The lamps of a pool robot shine through a dark window on its top cover. A border is wanted round the window to hide the joint and take the scratches.

- The window is a slot shape with round ends, 177 x 44 mm and 1.5 mm thick.
- A button and a capped charging socket come up through the window, 68 mm either side of its middle. They stand 2.8 and 16.6 mm over it.
- It lies in a recess of the same shape, 192.4 x 59.4 mm. Window and border are both bonded to the recess floor.
- The cover's face round the recess is 0.6 to 0.9 mm above that floor.
- Under the border the recess floor has one pocket, 5.5 mm across and 0.7 deep, midway along one long side.
- It sees sun, chlorine and salt, and wet hands.
- Volume: 30,000 a year.

Both outlines follow from window and recess, with 0.2 mm of gap a side: 192 x 59 mm outside and 177.4 x 44.4 inside. That leaves a flat band 7.3 mm wide, enough for a bond line.

The height is mine to choose. At 2 mm the border stands 0.5 mm over the window, so a flat surface laid across between button and socket touches the border first. A longer one lands on the button and the socket's cap, and stays off the window too. Both upper edges have a 0.5 mm chamfer. The inner one runs down to the window's level, and neither edge is sharp to the hand.

I mould it in ASA for the sunlight. The top and both edges show, so a pin gate feeds the underside, and its stub sits in the recess floor's pocket instead of holding the border off the glue.

The model, in OpenSCAD:

```openscad
// Bezel. The flat border round the window, with a chamfer on both edges.

$fn = 192;

WINDOW_L = 177;
WINDOW_W = 44;
WINDOW_T = 1.5;
BEZEL_W = 7.5;
BEZEL_PROUD = 0.5;

eps = 0.01;

// Slot of overall size l x w at its base, its edge moving out by flare over the height h
module slot(l, w, h, flare = 0) {
    hull()
        for (x = [-1, 1] * (l - w) / 2)
            translate([x, 0, 0])
                cylinder(h = h, r1 = w / 2, r2 = w / 2 + flare);
}

module bezel() {
    outer_l = WINDOW_L + 2 * BEZEL_W;
    outer_w = WINDOW_W + 2 * BEZEL_W;
    inner_l = WINDOW_L + 0.4;
    inner_w = WINDOW_W + 0.4;

    difference() {
        hull() {
            slot(outer_l, outer_w, WINDOW_T);
            translate([0, 0, WINDOW_T])
                slot(outer_l, outer_w, BEZEL_PROUD, -BEZEL_PROUD);
        }
        translate([0, 0, -eps])
            slot(inner_l, inner_w, WINDOW_T + BEZEL_PROUD + 2 * eps);
        translate([0, 0, WINDOW_T])
            slot(inner_l, inner_w, BEZEL_PROUD + eps, BEZEL_PROUD + eps);
    }
}

bezel();
```
